Children fly a small quadcopter into walls. One of these parts sits outside each of its four motors and has to meet the wall before the blades do. Datum: the motor's axis, and the seat on the body as height zero; x points outward along the body's diagonal.

- Blades sweep 17.5 mm radius, no lower than 4.5 mm above the seat. The wall stands at 45 degrees to x.
- The body offers a curved slot below the seat: radii 3.1 to 4.7 mm, radial flanks at ±29 degrees set out by 0.1 mm, open to 4.8 mm deep. At 3.5 mm depth each flank steps back 0.3 mm. The slot's outer edge is chamfered at the seat, 0.2 mm wide and 0.3 mm deep. From 0.9 mm down, its inner side is open to the motor's can, of 3 mm radius.
- Above the seat, a collar of 3.1 mm radius faces the part, between ribs 1.1 mm wide at ±43 degrees.
- 1 N up or down at the outer edge must not leave it bent.
- A child pulls it off and pushes it back without tools.
- 800,000 a year, each as light as possible.

A solid plate would be heavy and would block the airflow, so the guard is an open triangular loop with a 2 x 2 mm bar. It reaches 22.3 mm along the diagonal. Toward a wall at 45 degrees its rounded corner stands 19.7 mm out, 2.2 mm beyond the blades.

I mould it in polypropylene, which bends and recovers. The tongue that fills the slot is 1.5 mm thick. It is weakest 1 mm below the seat, where its fork leaves a section modulus of 0.8 mm³. 1 N at the outer edge, 18.5 mm away, puts at most 23 MPa there, about 70% of a yield of 33 MPa, so it springs back, and the root is rounded.

The tongue is forked into two prongs. Their barbs spring 0.2 mm on the way in and open behind the steps in the slot. They slope both ways, so a firm pull releases them, and they stay sprung by 0.05 mm to draw the guard down on its seat. The tongue has 0.1 mm of play; two small crush ribs take it up and push the root against the collar. The barbs need one slide in the mould.

CAD program (CadQuery, mm):

```python
"""Guard."""

import math
import cadquery as cq

SLEEVE_R = 4.5
COLLAR_R = 3.5
SOCKET_IN_R, SOCKET_R, SOCKET_ANGLE = 3.1, 4.7, 29  # the guard's curved socket, with radial flanks; its back is open to the motor
LEDGE_DEPTH = 3.5
LEAD_IN = 0.3
CLIP_R = 6.65
GUARD_T, GUARD_BAR, GUARD_EDGE_R = 2, 2, 0.55
GUARD_REACH, GUARD_CORNER_R, GUARD_SPREAD, GUARD_ROOT_HALF, GUARD_EYE_X = 22.3, 3.6, 23, 2.1, 5.6
GUARD_ROOT_ANGLE = 32.5
TONGUE_L, TONGUE_TAPER, TONGUE_PLAY, TONGUE_ROOT_R = 4.6, 0.06, 0.1, 0.35  # 1.5 thick, and forked into two barbed prongs
TONGUE_RIB_ANGLE, TONGUE_RIB_W, TONGUE_RIB_L, TONGUE_GRIP = 16, 0.4, 2.2, 0.04  # two crush ribs take up the play and seat the root on the collar
FORK_DEPTH, FORK_W, FORK_MOUTH_W = 0.8, 1, 1.8
PRONG_BARB, PRONG_PRELOAD = 0.2, 0.05  # how far a prong springs, and how far it stays sprung to draw the guard down


def tan(degrees):
    return math.tan(math.radians(degrees))


def turned(body, angle):
    return body.rotate((0, 0, 0), (0, 0, 1), angle)


def ring_sector(profile, angle=360):
    """A profile of (radius, z) revolved by angle, evenly about +x."""
    sector = cq.Workplane("XZ").polyline(profile).close().revolve(angle, (0, 0, 0), (0, 1, 0))
    return turned(sector, -angle / 2)


def radial_prism(half_outline):
    """A profile of (y, z), mirrored about y = 0 and run outward along +x."""
    outline = [*half_outline, *[(-y, z) for y, z in half_outline[::-1]]]
    return cq.Workplane("YZ").polyline(outline).close().extrude(2 * SLEEVE_R)


def keystone(flank):
    """What lies between the socket's two radial flanks, each moved out by a profile of (offset, z)."""
    outline = [*flank, (-CLIP_R, flank[-1][1]), (-CLIP_R, flank[0][1])]
    side = turned(cq.Workplane("YZ").polyline(outline).close().extrude(CLIP_R, both=True), SOCKET_ANGLE)
    return side.intersect(side.mirror("XZ"))


def guard_wedge(inset, start):
    """The loop's triangle, inset from its outline, from x = start to the outer arc."""
    root_half = GUARD_ROOT_HALF - inset / math.cos(math.radians(GUARD_SPREAD))
    half = lambda x: root_half + (x - COLLAR_R + 0.6) * tan(GUARD_SPREAD)
    reach = GUARD_REACH - inset
    # polar angle at which a flank meets the outer arc
    spread = math.radians(GUARD_SPREAD)
    corner = spread + math.asin(half(0) * math.cos(spread) / reach)
    x, y = reach * math.cos(corner), reach * math.sin(corner)
    return (
        cq.Workplane("XY")
        .moveTo(start, -half(start))
        .lineTo(x, -y)
        .threePointArc((reach, 0), (x, y))
        .lineTo(start, half(start))
        .close()
        .extrude(GUARD_T)
        .edges("|Z").edges(">X")
        .fillet(GUARD_CORNER_R - inset)
    )


def tongue():
    """Curved like its socket. The prongs' barbs slope both ways, so that a pull takes the guard off."""
    outer, barb = SOCKET_R - TONGUE_PLAY, TONGUE_PLAY + PRONG_BARB
    ramp = TONGUE_PLAY + PRONG_PRELOAD - LEDGE_DEPTH
    profile = [(SOCKET_IN_R, 0.5), (SOCKET_IN_R, -TONGUE_L), (outer - TONGUE_TAPER - LEAD_IN, -TONGUE_L), (outer - TONGUE_TAPER, LEAD_IN - TONGUE_L),
               (outer, 0), (outer + 0.5, 0), (outer + 0.5, 0.5)]
    fork = (
        ring_sector(profile, 90)
        .edges("%CIRCLE").edges(cq.selectors.RadiusNthSelector(-2))
        .fillet(TONGUE_ROOT_R)
        .intersect(keystone([(0, 1), (0, ramp), (barb, ramp - barb), (barb, ramp - barb - 0.15), (-0.1, -TONGUE_L)]))
    )
    crest = SOCKET_R + TONGUE_GRIP
    rib_profile = [(outer - 0.3, 0.3), (outer - 0.3, -TONGUE_RIB_L), (outer - 0.1, -TONGUE_RIB_L), (crest - 0.01, -TONGUE_RIB_L / 2), (crest, 0.3)]
    rib_foot = TONGUE_RIB_W / 2 - (TONGUE_RIB_L + 0.3) * tan(1)
    rib = ring_sector(rib_profile, 20).intersect(radial_prism([(TONGUE_RIB_W / 2, 0.3), (rib_foot, -TONGUE_RIB_L)]))
    for angle in (TONGUE_RIB_ANGLE, -TONGUE_RIB_ANGLE):
        fork = fork.union(turned(rib, angle))
    return fork.cut(radial_prism([(FORK_W / 4, -FORK_DEPTH), (FORK_W / 2, -FORK_DEPTH - FORK_W / 4), (FORK_MOUTH_W / 2, -TONGUE_L)]))


def make_guard():
    """About the motor's axis, with its underside at z = 0."""
    guard = guard_wedge(0, 1).faces("<Z or >Z").edges("not <X").fillet(GUARD_EDGE_R)
    eye = guard_wedge(GUARD_BAR, GUARD_EYE_X).edges("|Z").edges("<X").fillet(0.7)
    guard = guard.cut(eye)
    eye_rims = [e for f in guard.faces("<Z or >Z").vals() for w in f.innerWires() for e in w.Edges()]
    guard = guard.newObject(eye_rims).fillet(GUARD_EDGE_R)
    root = [(SOCKET_IN_R, -1), (GUARD_REACH + 1, -1), (GUARD_REACH + 1, GUARD_T + 1), (SOCKET_IN_R, GUARD_T + 1)]
    return guard.intersect(ring_sector(root, 2 * GUARD_ROOT_ANGLE)).union(tongue())


result = make_guard()
```
